Users push a vacuum hose onto a laboratory pump many times a week. The connection needs a replaceable hose nipple.

Pump side: a G1/8 internal thread, 8.5 mm deep, in a nylon fitting with a flat face round it. A PTFE sealing ring, 10.2 x 13.5 x 1 mm, lies on that face.

Hose side: soft vacuum hose of 6 mm bore. It should go on by hand with about 40 N, come off with about 50 N and not leak at 0.8 bar of vacuum.

Flow is 20 L/min of air with some water and ethanol vapour. Pressure loss should stay around 10 mbar or less. The nipple is tightened with a spanner.

Needed: 10,000 a year.

I mould it in PA6, in two halves round a core for the bore. That puts a parting line along the thread, which is harmless because the thread doesn't seal. A 14 mm collar presses on the PTFE ring instead. The thread is 8 mm long, so with the ring in place it stops short of the bottom.

For the hose I use two barbs with 7.5 mm crests, which stretch the bore 1.25 times. The tip starts at 5.7 mm, so the hose finds its way on, and there are 14 mm to push over.

The bore tapers from 4.6 to 3.9 mm for the core to draw. At 20 L/min the air reaches 28 m/s in the narrow end, a dynamic pressure of about 5 mbar. The wall is 0.9 mm at the tip and over 1.1 mm behind the barbs, where a 50 N pull stresses it to under 3 MPa. An 11 mm hexagon takes the spanner.

The model, in build123d:

```python
"""Hose nipple."""

from build123d import *

G18 = 9.728
NIPPLE_L, PIPE_THREAD, BARB_D = 23, 8, 7.5  # barb for a hose of 6 mm bore
CUT = Mode.SUBTRACT


def turned(*points):
    """A body of revolution about z through (r, z) points; a third number rounds that corner."""
    with BuildPart() as body:
        with BuildSketch(Plane.XZ) as section:
            Polygon(*[p[:2] for p in points], align=None)
            for r, z, radius in (p for p in points if len(p) == 3):
                fillet(section.vertices().sort_by_distance((r, z, 0))[0], radius)
        revolve(axis=Axis.Z)
    return body.part


def nipple_bore():
    return turned((0, -PIPE_THREAD), (2.3, -PIPE_THREAD), (1.95, NIPPLE_L), (0, NIPPLE_L))


r = BARB_D / 2
with BuildPart() as nipple:
    add(turned((0, -PIPE_THREAD), (G18 / 2, -PIPE_THREAD), (G18 / 2, 0), (7, 0), (7, 1.8), (4.2, 1.8), (4.2, 9), (r - 0.5, 9), (r - 0.5, 12), (r, 12),
               (r - 0.5, 17), (r, 17), (r, 19), (r - 0.9, NIPPLE_L), (0, NIPPLE_L)))
    with BuildSketch():
        RegularPolygon(5.5, 6, major_radius=False)
    extrude(amount=5.5)
    add(nipple_bore(), mode=CUT)

result = nipple.part
```
